- Joins motor, reducer and brake in a robot's wrist joint; 3030 rpm, 1.4 Nm when the brake slips.
- Lengths count from the front bearing's outer face, toward the brake:
  - 0 to 5: ball bearing, bore 17
  - 7 to 16.5: reducer's cam, bore 19 H7, held without a key
  - 31.5 to 35.5: lip seal for Ø22
  - 40 to 53: magnet rotor, bore 19.05, bonded
  - 57 to 62: ball bearing, bore 17
  - 62 to 72: clutch stack, held by a 1 mm circlip for Ø15: a spacer 2.5 long, bore 17.1, then rings of bore 15.2, two of them with flats 13.7 apart
  - 77.6 to 83: code wheel, bore 15, stopped by the shaft's end and held by an M2 set screw on a flat
- A cable tube of Ø11.1 passes through and turns at another speed.
- The cam goes on from the front, the rotor from the rear.
- Grease in front of the seal, none behind it.
- 9,000 a year.

Parts arrive from both ends, so the shaft is thickest in the middle and steps down each way: Ø22, 19 and 17 to the front; Ø22, 19, 17 and 15 to the rear. Each step but the last, from 17 to 15, is a stop for what is pushed against it. The Ø12 bore clears the cable tube by 0.4 mm all round.

C45 is turned from both ends, and the Ø22 land is induction hardened, because the seal rubs there at π × 0.022 × 50.5 = 3.5 m/s. Land and journals are ground in one holding, so they run true to each other.

The cam's seat is 19.04 h5. In an H7 bore it grips by 0.01 mm at the least, about 29 MPa. That carries 0.12 × 29 × 567 mm² × 9.5 mm = 19 Nm, far above 1.4, so no key weakens the thin wall.

Two milled flats, 13.56 apart, drive the clutch's rings. They leave 0.8 mm of wall, the thinnest place, where 1.4 Nm give about 7 MPa.

CAD program (OpenSCAD, mm):

```openscad
// Small motor shaft. The front bearing's outer face is at z = 3.5, and z rises toward the brake.

$fn = 96;

LEAD = 0.5;  // lead-in chamfer
SLIP = 0.04;
PRESS = 0.02;
CAM_PRESS = 0.04;
SHIELD_T = 4;
SHIELD_LIP = 1.5;
SHAFT_SEAL_W = 4;
BOARD_POST = 12;
BOARD_T = 1.6;
WHEEL_T = 1.9;
SPACER_H = 2.5;
THRUST_T = 1.52;
LINING_T = 1;
SHAFT_TIP = 6;

hub_z = 9;
spline_w = 11;
roller_w = 12;
brim_t = 2.5;
end_turn = 2.5;
disc_spring_h = 0.6;
shield_z = 63;
journal_d = 17;
bearing_w = 5;
shaft_bore = 12;
end_d = 15;
seat_d = 19;
body_d = 22;
groove_d = 14.3;
circlip_t = 1;
flats = 13.6;

roller_z = hub_z + spline_w;
brim_z = roller_z + roller_w;
seat_z = brim_z + brim_t;
floor_z = seat_z + SHAFT_SEAL_W + 1.5;
stack_z = floor_z + 1 + end_turn;
front_bearing_z = hub_z - bearing_w - 0.5;
deck_z = shield_z + SHIELD_T;
rear_bearing_z = deck_z - SHIELD_LIP - bearing_w;
thrust_z = deck_z - SHIELD_LIP + SPACER_H;
wheel_z = thrust_z + THRUST_T + LINING_T;
disc_spring_z = wheel_z + WHEEL_T + LINING_T + THRUST_T;
circlip_z = disc_spring_z + disc_spring_h;
board_z = deck_z + BOARD_POST;
board_top = board_z + BOARD_T;
flats_z = thrust_z - 0.5;


function rz(corner) = [corner[0], corner[1]];

function toward(from, to, size) = from + (to - from) * size / norm(to - from);

// A half section (r, z); a third number chamfers that corner.
function broken(corners) =
    let (n = len(corners))
    [for (k = [0 : n - 1])
        let (c = corners[k], before = corners[(k + n - 1) % n], after = corners[(k + 1) % n])
        each len(c) == 3
            ? [toward(rz(c), rz(before), c[2]), toward(rz(c), rz(after), c[2])]
            : [c]];

// The lip seal runs on the thickest part, which is hardened there and plunge-ground, so that it has no lead.
module shaft_section() {
    bore = shaft_bore / 2;
    journal = (journal_d + PRESS / 2) / 2;
    seat = seat_d / 2;
    body = body_d / 2;
    end = (end_d - SLIP) / 2;
    cam = (seat_d + CAM_PRESS) / 2;
    tip = board_top + SHAFT_TIP;

    // DIN 471: a tenth wider than the clip, which bears on its upper flank.
    low = circlip_z - 0.1;
    high = circlip_z + circlip_t;

    polygon(broken([
        [bore, front_bearing_z, 0.3],
        [journal, front_bearing_z, LEAD],
        [journal, hub_z - 0.5],
        [cam, hub_z - 0.5, 0.3],
        [cam, roller_z],
        [body, roller_z, LEAD],
        [body, stack_z],
        [seat, stack_z],
        [seat, rear_bearing_z, 0.3],
        [journal, rear_bearing_z],
        [journal, thrust_z - 1, 0.3],
        [end, thrust_z - 1],
        [end, low],
        [groove_d / 2, low],
        [groove_d / 2, high],
        [end, high],
        [end, tip, 0.3],
        [bore, tip, 0.3]
    ]));
}


difference() {
    rotate_extrude() shaft_section();

    // two flats drive the thrust rings and the code wheel
    for (a = [0, 180])
        rotate([0, 0, a])
            translate([(flats - SLIP) / 2, -end_d / 2, flats_z])
                cube([5, end_d, 30]);
}
```
